Two of these swing the legs of a walking toy, one at each end of a shaft; 200,000 a year.

All distances run outward along the shaft from the gearbox's middle plane.
- Shaft: 3 mm steel, knurled, ending at 14. The crank must not slip on it.
- Gearbox wall: 9.6 to 11, with an 8.1 mm bore. The crank is the shaft's bearing there.
- Leg: its face is at 16.5. It has an upright slot 6.2 mm wide, through to 19.5. The leg needs a drive 1.75 mm off the shaft's axis.

It turns at 64 rpm. A clutch slips at about 105 mN m, and a held leg can put all of that on one crank. It runs greased and indoors.

In mid-stride, 105 mN m on a 1.75 mm throw puts 60 N on the pin. A 6 mm pin fills the slot with 0.2 mm of play and sees 60/(6 × 3) = 3.3 MPa. In bending, 60 N acting 2.2 mm from the root gives about 6 MPa. Near the stroke's ends the push grows, but even tripled it gives under 20 MPa. Acetal carries that and slides well on the leg and in the wall, so journal, disc and pin are one moulding.

The journal is 8 mm and runs from 9.4 to 11.3, right through the wall. The disc is 9.8 mm, just enough to hold the offset pin, and stops 0.7 mm short of the leg. The pin ends at 20, past the slot.

The 2.94 mm bore presses 4 mm of knurled shaft: of the 4.6 mm inside it, the chamfers at the bore's mouth and on the shaft's end take 0.3 mm each. A 2.4 mm hole down the pin leaves a 1.8 mm wall, so it does not sink as it cools.

The model, in build123d:

```python
"""Crank. Its hub is the crankshaft's journal in the gearbox wall."""

import math
from build123d import *

LEAD_IN = 0.5  # depth of the chamfer at the mouth of a bore
THROW = 1.75
CRANK_X = (11.3, 15.8)
CRANK_PIN_X = 20
CRANK_PIN_D = 6
CRANK_JOURNAL = (8, 9.4)
CRANKSHAFT = (3, 28)
PLANES = {"X": (Plane.YZ, 1), "Y": (Plane.XZ, -1), "Z": (Plane.XY, 1)}


def post(at, diameter, axis, start, end, taper=0):
    """A round boss, pin or hole along the axis."""
    plane, way = PLANES[axis]
    length = abs(end - start)
    base = Plane(plane.offset(start * way).from_local_coords(at), z_dir=plane.z_dir * way * (end - start))
    if taper:
        return Solid.make_cone(diameter / 2, diameter / 2 - length * math.tan(math.radians(taper)), length, base)
    return Solid.make_cylinder(diameter / 2, length, base)


def lead_in(at, diameter, axis, mouth, way, depth=LEAD_IN):
    """The 45 degree chamfer of a bore that starts at mouth and runs that way along the axis."""
    return post(at, diameter + 2 * depth + 0.2, axis, mouth - way * 0.1, mouth + way * (depth + 0.1), 45)


def hub(diameter, start, end, taper=0):
    return post((0, 0), diameter, "Z", start, end, taper)


start, end = CRANK_X
with BuildPart() as crank:
    add([hub(*CRANK_JOURNAL, start), hub(CRANK_PIN_D + 2 * THROW + 0.3, start, end, 1), post((THROW, 0), CRANK_PIN_D, "Z", end, CRANK_PIN_X, 0.5)])
    add([hub(CRANKSHAFT[0] - 0.06, CRANK_JOURNAL[1], CRANKSHAFT[1] / 2 + 0.1), lead_in((0, 0), CRANKSHAFT[0], "Z", CRANK_JOURNAL[1], 1, 0.3)], mode=Mode.SUBTRACT)
    add(post((THROW, 0), 2.4, "Z", CRANK_PIN_X, end + 0.4, 1), mode=Mode.SUBTRACT)

result = crank.part
```
